Each end of an underwater gripper's housing is closed by a sealed plug, which must come out for service without being turned. Design the part that retains it; one design serves both ends. Datum: the end face of the housing, outward negative.

- Housing: M32 x 1 male thread from 0 to 8, then a relief groove 30.6 mm in diameter to 9.5.
- Plug: flange 30.6 mm in diameter and 2.5 mm thick, lying on the end face; in front of it a 28 mm neck that must pass through.
- Sea pressure pushes the plug in. Hauling the vehicle with its jaws snagged pulls the plug out with 300 N. At the front, 150 N across the axis, 93 mm ahead of the end face, also tries to tilt it.
- Tightened and released with a hand tool, in sea water service.
- Quantity: 200 a year.

The plug must not turn, so a union nut is the natural choice: it turns while the flange stays still. I make it of 6061-T6, turned from bar and anodised.

It is 13 mm long and 35 mm across, which leaves 1.5 mm of wall outside the thread. Its lip is 1.5 mm thick, with a 28.2 mm opening that lets the neck through and overlaps the flange by 1.2 mm all round. The tilting load is the worse one: it pulls on one side of the lip with 150 x 93 / 29 = 480 N. If a quarter of the lip takes that, the shear is 480 / 36 mm² = 13 MPa. Bending counts for more: from the middle of the overlap to the relieved bore the arm is 1.5 mm, and a quarter of the lip is 25.4 mm long there, which gives 480 x 1.5 / (25.4 x 1.5² / 6) = 76 MPa. The alloy yields at about 275 MPa, so the lip could be thinner for strength, but not comfortably for turning and handling.

The thread runs for 9 mm from the housing's end. Ahead of it, over the flange, the bore is relieved to 32.4 mm; there the thread can run out. One 2.1 mm hole in the side takes the pin of a hook spanner. It lies over the flange, clear of the thread, and goes through the wall. The usual pin for a 35 mm nut is 4 mm thick, so the spanner's pin is ground down to 2 mm, and to a length of 2 mm, as the flange lies 2.2 mm below the surface.

CAD program (OpenSCAD, mm):

```openscad
// Collar. A union nut for either end of the gripper's tube, about the tube's end.

$fn = 96;
eps = 0.01;

GRIP_D = 32;
GRIP_BORE = 28;
COLLAR_D = 35;
COLLAR_L = 13;
COLLAR_LIP = 1.5;
COLLAR_HOLE = 2.1;
PLUG_FLANGE = [30.6, 2.5];
CHAMFER = 0.6;
HOLE_DEPTH = 2;

lip = -PLUG_FLANGE[1];
front = lip - COLLAR_LIP;
back = front + COLLAR_L;

// The half section of the collar, turned about Z.
module half_section() {
    polygon([
        [GRIP_BORE / 2 + 0.1, front],
        [COLLAR_D / 2 - CHAMFER, front],
        [COLLAR_D / 2, front + CHAMFER],
        [COLLAR_D / 2, back - CHAMFER],
        [COLLAR_D / 2 - CHAMFER, back],
        [GRIP_D / 2, back],
        [GRIP_D / 2, 0],
        [GRIP_D / 2 + 0.2, 0],
        [GRIP_D / 2 + 0.2, lip],
        [GRIP_BORE / 2 + 0.1, lip]
    ]);
}

difference() {
    rotate_extrude() half_section();

    // for a hook spanner
    translate([0, -COLLAR_D / 2 - eps, lip / 2])
        rotate([-90, 0, 0])
            cylinder(d = COLLAR_HOLE, h = HOLE_DEPTH + eps);
}
```
